- Carries one end of a track's front wheel and slides fore and aft in a welded frame: 80 mm forward, 60 mm back.
- Datum: the wheel's axle; sideways, the wheel's middle.
- Guide rails above and below, 100 mm apart, from 85 to 120 mm out. Their 7 mm fillet welds lie in the corners to the frame's wall, at 120 mm.
- Axle end: 35 mm diameter, shoulder at 81.5 mm, O-ring groove from 88 to 91.3 mm, circlip at 113 mm, and an 8 mm spring pin at 105 mm, driven in from the front.
- Face seal 66 × 80 mm with a 72 × 6.5 mm rubber ring; the wheel's housing for it ends at 70 mm.
- Wheel's bronze bush: 64 mm flange, which ends at 81.25 mm and brings the side thrust to the block.
- Yoke behind: flat foot 150 mm behind the axle, two M12 screws 93 mm out, 30 mm above and below.
- Loads: 62 kN rearward, 16 kN vertical.
- Mud; 600 a year.

A welded mouth is never quite true, so the block gets play: 98 mm high between rails 100 mm apart, and 1.5 mm off the wall. The outer edges are bevelled by 8 mm to pass the rails' welds.

The rearward 62 kN comes in through the 35 mm bore, 30.5 mm long, of which the axle's O-ring groove takes 3.3 mm: 62,000 / (35 × 27.2) = 65 MPa, which C45 bears without hardening. It leaves through the flat rear face, so the two M12 threads only hold the yoke on.

The side toward the wheel has the seal's housing, with a retaining lip and a 10° ramp. About 6.5 mm of wall stays round it. The outer side has a 48 mm recess for the circlip.

The front is a half round about the axle, with the pin's hole through its nose. It is milled from a sawn block, since 600 simple pieces a year don't call for a die or pattern.

CAD program (CadQuery, mm):

```python
"""Slide block. x runs to the rear from the axle, and z outward from the face toward the wheel, 71.5 from the wheel's middle."""

import math
import cadquery as cq

WALL_X = 120  # inner face of both walls
RAIL_GAP = 100
STUB_D = 35
RING_X = 113
RING_ROOM_D = 48
STUB_PIN_D = 8
HOUSING_R, HOUSING_LIP, HOUSING_DEPTH, HOUSING_RAMP = 37, 0.4, 10, 10  # for a face seal 56 x 70; IDLER_MORE widens it for 66 x 80
COVER_X = 71.5
COVER_BOLT_X = 105
IDLER_MORE = 5  # on the housing's radii, for this block's larger seal
RAIL_PLAY, WALL_PLAY = 1, 1.5  # of a slide block to each rail and wall of the welded mouth
BLOCK_H, BLOCK_T, BLOCK_Y = RAIL_GAP - 2 * RAIL_PLAY, WALL_X - WALL_PLAY - COVER_X, 150
BLOCK_BOLT_X, BLOCK_BOLT_Z, BLOCK_THREAD = 93, 30, 20
BLOCK_BEVEL = 8  # clears the rails' fillet welds


def turned(outline):
    """A round piece from its half section (r, z)."""
    return cq.Workplane("XZ").polyline(outline).close().revolve(360, (0, 0, 0), (0, 1, 0))


def wider(outline, more):
    return [(r + more, z) for r, z in outline]


RAMP_START = 2
HOUSING = [(HOUSING_R + 0.5, 0), (HOUSING_R, 0.5), (HOUSING_R, 1.2), (HOUSING_R + HOUSING_LIP, RAMP_START),
           (HOUSING_R + HOUSING_LIP - (HOUSING_DEPTH - RAMP_START) * math.tan(math.radians(HOUSING_RAMP)), HOUSING_DEPTH)]


def shaft_seat(more, length):
    """Seal housing, thrust face, shaft seat and room for the circlip, as one piece to cut away."""
    clip = RING_X - COVER_X
    return turned([(0, 0), *wider(HOUSING, more), (STUB_D / 2 + 1, HOUSING_DEPTH), (STUB_D / 2, HOUSING_DEPTH + 1), (STUB_D / 2, clip), (RING_ROOM_D / 2, clip), (RING_ROOM_D / 2, length), (0, length)])


block = (
    cq.Workplane("XY")
    .moveTo(0, -BLOCK_H / 2)
    .lineTo(BLOCK_Y, -BLOCK_H / 2)
    .lineTo(BLOCK_Y, BLOCK_H / 2)
    .lineTo(0, BLOCK_H / 2)
    .threePointArc((-BLOCK_H / 2, 0), (0, -BLOCK_H / 2))
    .close()
    .extrude(BLOCK_T)
    .faces(">Z").edges("not >X").chamfer(BLOCK_BEVEL)
    .cut(shaft_seat(IDLER_MORE, BLOCK_T))
)
block = block.cut(
    cq.Workplane("YZ")
    .center(0, COVER_BOLT_X - COVER_X)
    .circle(STUB_PIN_D / 2)
    .extrude(-BLOCK_H)
)
bolts = cq.Workplane("YZ", origin=(BLOCK_Y, 0, 0)).pushPoints(
    [(way * BLOCK_BOLT_Z, BLOCK_BOLT_X - COVER_X) for way in (1, -1)]
)
block = block.cut(bolts.circle(12 / 2).extrude(-BLOCK_THREAD))  # M12
block = block.cut(bolts.circle(10.2 / 2).extrude(-(BLOCK_THREAD + 6)))

result = block
```
